Wanted: the double gear in the middle of a robot's wheel drive, turning at about 710 rpm on a fixed 2 mm steel pin. Its room is 8.2 mm between two 5 mm thrust pads; heights are from the pad on the cover's side. An acetal pinion with 12 teeth of module 0.6, shifted +0.3, drives it from 14.1 mm away and lies at 0.1 to 4.7 mm. It drives an acetal wheel with 37 teeth of module 0.7, shifted -0.3, which lies 17.15 mm away at 4.7 to 8.1 mm. That wheel carries a pinion of 5.84 mm tip radius at 0.1 to 4.7 mm, which must stay clear. A stalled wheel puts up to 88 N mm on this gear: the motor's 14 N mm times 28/13 and 35/12, with no losses taken off. Each robot has two, so 600,000 a year.

The distances give the teeth: 2 × 14.1 / 0.6 - 12 = 35 on the large wheel, and 2 × 17.15 / 0.7 - 37 = 12 on the pinion. The shifts mirror those of the neighbours, and the +0.3 thickens the roots of the small pinion.

Both neighbours are acetal, so this gear is PA6, moulded in one piece. At stall the pinion carries 88 / 4.2 = 21 N. Over the 3.4 mm of shared face, with a form factor of 0.3, that is about 29 MPa; moist PA6 yields at about 45 MPa.

The large wheel is 3.4 mm wide and sits on the cover's side, where its 10.9 mm tip radius passes the next pinion by 0.4 mm. The pinion takes the other 4.6 mm, which makes 8 mm in all and leaves 0.2 mm of end play.

A 1.5 mm recess thins the web. A short tongue beside the hub fills part of it and carries the gate, 3.5 mm off the axis and so outside the 5 mm thrust face. The 2.1 mm bore has a lead-in at both ends.

CAD program (CadQuery, mm):

```python
"""Second wheel gear. Its face on the cover's side is z = 0, 0.1 above the pad from which the brief measures."""

import math
import cadquery as cq

PIN_RUN = 2.1
LEAD_IN = 0.3
GEAR_STACK = 8
GEAR_FACE = 3.4
WHEEL_STAGES = ((0.5, 13, 28), (0.6, 12, 35), (0.7, 12, 37), (0.8, 12, 37))  # module, pinion, wheel
SHIFT, BACKLASH = 0.3, 0.16  # in modules
HUB = 6


def polar(r, angle):
    return r * math.cos(math.radians(angle)), r * math.sin(math.radians(angle))


def teeth(module, count, z0, z1, shift=0):
    """Involute teeth of 20 degrees, the first on +x."""
    pressure = math.radians(20)
    pitch = module * count / 2
    base, tip, root = pitch * math.cos(pressure), pitch + module * (1 + shift), pitch - module * (1.25 - shift)
    middle = (base + tip) / 2

    def flank(r, k, side):
        roll = math.acos(min(base / r, 1))
        half = (math.pi / 2 + 2 * shift * math.tan(pressure) - BACKLASH / 2) / count + math.tan(pressure) - pressure - math.tan(roll) + roll
        return polar(r, 360 * k / count + side * math.degrees(half))

    profile = cq.Workplane("XY", origin=(0, 0, z0)).moveTo(*flank(root, 0, -1))
    for k in range(count):
        if k:
            profile = profile.lineTo(*flank(root, k, -1))
        profile = (
            profile.lineTo(*flank(base, k, -1))
            .threePointArc(flank(middle, k, -1), flank(tip, k, -1))
            .lineTo(*flank(tip, k, 1))
            .threePointArc(flank(middle, k, 1), flank(base, k, 1))
            .lineTo(*flank(root, k, 1))
        )
    return profile.close().extrude(z1 - z0)


GEAR_GATE = (3.5, 0)
GATE_D = 1.2

driven, driving = WHEEL_STAGES[1:3]

# The large gear, its web thinned from one face
inner = driven[0] * (driven[2] - 3.2) - 3.2
web_pocket = cq.Workplane("XY").circle(inner / 2).circle(HUB / 2).extrude(GEAR_FACE / 2 - 0.2)
wheel = teeth(driven[0], driven[2], 0, GEAR_FACE, -SHIFT).cut(web_pocket)

gate_pad = (
    cq.Workplane("XY")
    .center(GEAR_GATE[0] / 2, 0)
    .slot2D(GEAR_GATE[0] + GATE_D + 1, GATE_D + 1)
    .extrude(GEAR_FACE)
)
pinion = teeth(driving[0], driving[1], GEAR_FACE, GEAR_STACK, SHIFT)
bore = cq.Workplane("XY").circle(PIN_RUN / 2).extrude(GEAR_STACK)

# Chamfers at both mouths of the bore
mouths = cq.selectors.BoxSelector(
    (-PIN_RUN, -PIN_RUN, -1), (PIN_RUN, PIN_RUN, GEAR_STACK + 1), boundingbox=True
)
result = (
    wheel.union(gate_pad)
    .union(pinion)
    .cut(bore)
    .edges("%CIRCLE")
    .edges(mouths)
    .chamfer(LEAD_IN)
)
```
